A hose arm turns round this fixed post, which also feeds it water and supports a camera mast. Heights are from the 6 mm plate that it stands on.

- Plate: four 6.6 mm holes on a 42 mm circle; a male G1/4 thread, 9 mm long, comes up on the axis.
- Arm hub: two plastic bushes, bore 40.08 mm, 66 mm over their flanges, centres 52 mm apart. Its water groove is 40 mm above the lower flange face, with O-rings 9 mm either side.
- The arm's underside is 22.5 mm above that flange face. It must pass an aerial tip at 43 mm, though the loaded arm sags 10 mm there.
- A 3 mm cap retains the hub: three M4 on a 31 mm circle, a quarter turn apart, with the cable on the side left free.
- Mast: tube of 18 mm bore standing on the cap, M5 cross bolt 23.7 mm above its end.
- A 5.7 mm cable passes up, 14 mm off axis.
- Water 8 bar; hose moment 66 N m. 150 a year.

Three diameters do three jobs. The foot, 54 mm across and 37 mm high, lifts the arm's underside to 59.5 mm. That is 16.5 mm above the aerial, and 6.5 mm when the arm sags. The 39.95 mm journal runs with 0.13 mm of play. Its length of 66.3 mm leaves the hub 0.3 mm under the cap. A 17.8 mm stub enters the mast.

I turn it from 303 stainless, which resists the water and gives the seals a smooth track. The hose moment puts 66 / 0.052 = 1,270 N on each bush, or 3.2 MPa on 40 × 10 mm.

An 11.8 mm bore rises from the G1/4 thread to two 8 mm side ports at 77 mm. Their mouths are countersunk so that an O-ring slides past uncut.

The cable way is 7 mm wide and drilled from both ends. It leaves at least 3.9 mm of wall to the water and 2.5 mm to the journal's surface.

CAD program (CadQuery, mm):

```python
"""Swivel spindle."""

import cadquery as cq

PITCH = {3: 0.5, 4: 0.7, 5: 0.8, 6: 1, 8: 1.25}
CLEAR = {3: 3.4, 4: 4.5, 5: 5.5, 6: 6.6, 8: 9}
G14 = (13.157, 1.337)
LEAD_IN = 0.5
BRIDGE_TOP = 215
SPINDLE = [(54, 37), (39.95, 66.3), (17.8, 45)]
SPINDLE_BOLTS, WATER_BORE, WATER_PORT, PORT_MOUTH, PIPE_TAP = 42, 11.8, 8, 9.5, 12
CABLE_WAY = (14, 0)
CABLE_WAY_D = 7
CAP_Z = BRIDGE_TOP + SPINDLE[0][1] + SPINDLE[1][1]
CAP_SCREWS = 31
ARM_Z = 292
MAST_D = 22
MAST_BOLT_Z = 345


def tap_drill(d, pitch):
    return round(d - pitch + 0.001, 1)


def tapped(places, d, depth):
    """Blind threads, drilled three pitches deeper."""
    pitch = PITCH[d]
    return places.cboreHole(tap_drill(d, pitch), d, depth, depth + 3 * pitch)


port = ARM_Z - BRIDGE_TOP
foot = cq.Workplane("YX")
shoulder = cq.Workplane("XY", origin=(0, 0, CAP_Z - BRIDGE_TOP))
(flange_d, flange_h), (body_d, body_h), (neck_d, neck_h) = SPINDLE

spindle = (
    cq.Workplane("XY")
    .circle(flange_d / 2)
    .extrude(flange_h)
    .edges("%CIRCLE")
    .chamfer(LEAD_IN)
    .faces(">Z")
    .workplane()
    .circle(body_d / 2)
    .extrude(body_h)
    .faces(">Z")
    .edges()
    .chamfer(LEAD_IN)
    .faces(">Z")
    .workplane()
    .circle(neck_d / 2)
    .extrude(neck_h)
    .faces(">Z")
    .edges()
    .chamfer(LEAD_IN)
)

# G1/4
spindle = spindle.copyWorkplane(foot).cboreHole(WATER_BORE, G14[0], PIPE_TAP, port + 5)

for plane, y in (("XZ", -body_d / 2), ("ZX", body_d / 2)):
    spindle = spindle.copyWorkplane(cq.Workplane(plane, origin=(0, y, port))).cskHole(
        WATER_PORT, PORT_MOUTH, 90, body_d / 2
    )

spindle = spindle.copyWorkplane(shoulder).pushPoints([CABLE_WAY]).hole(CABLE_WAY_D)
spindle = spindle.copyWorkplane(
    cq.Workplane("XZ", origin=(0, -MAST_D / 2, MAST_BOLT_Z - BRIDGE_TOP))
).hole(CLEAR[5], MAST_D)
spindle = tapped(spindle.copyWorkplane(foot).polarArray(SPINDLE_BOLTS / 2, 45, 360, 4), 6, 12)
spindle = tapped(spindle.copyWorkplane(shoulder).polarArray(CAP_SCREWS / 2, 90, 180, 3), 4, 9)

result = spindle
```
